Background: a pod shelf projects from the front of a clean-room machine, 432 mm above the floor. Its tube frame is open underneath and must be closed.

The datum is the middle of the shelf's outline, 480 mm wide (x) by 374 mm deep (y, to the rear).
- Frame: two side tubes with their undersides 1.5 mm above the side covers' lower edges, and M5 threads at x = ±223.5, y = ±110.
- Side covers: inner faces at x = ±238.5.
- Front cover: inner face at y = -185.5.
- Machine's front panel at y = 187.
- Nothing may hang below the covers except screw heads.
- It carries only a dropped screw or tool, and must come off from below for service.
- 20 a year.

The covers' lower edges leave exactly 1.5 mm under the frame, so a 1.5 mm sheet finishes flush with them. Stainless 304, brushed, stands the clean room's wiping without a coating.

The sheet measures 476 x 370 mm and is centred in the outline. That leaves 0.5 mm to each side cover and to the front cover, and 2 mm to the machine's panel. It can therefore drop out without any cover being loosened.

Four 5.5 mm holes meet the threads in the side tubes, and M5 button screws hold it from below. With no load to speak of, it needs no folded rim; the tubes along both sides keep it straight. It is laser cut, and its edges are dressed during brushing.

The part in OpenSCAD (millimetres):

```openscad
// Shelf floor.

$fn = 96;

SHEET = 1.5;
SEAM = 0.5;
CLEAR_5 = 5.5;
LIGHT_TUBE = 30;
HOOD_LINE = SHEET + LIGHT_TUBE / 2;
SHELF_W = 480;
SHELF_D = 374;
SHELF_LINE = SHELF_W / 2 - HOOD_LINE;
eps = 0.01;

module corners(x, y) {
    for (i = [-x, x], j = [-y, y])
        translate([i, j, 0])
            children();
}

module pad(w, h, z0, z1) {
    translate([-w / 2, -h / 2, z0])
        cube([w, h, z1 - z0]);
}

module hole(d, z0, z1) {
    translate([0, 0, z0 - eps])
        cylinder(d = d, h = z1 - z0 + 2 * eps);
}

difference() {
    pad(SHELF_W - 2 * (SHEET + SEAM), SHELF_D - 2 * (SHEET + SEAM), -SHEET, 0);
    corners(SHELF_LINE, 110)
        hole(CLEAR_5, -SHEET, 0);
}
```
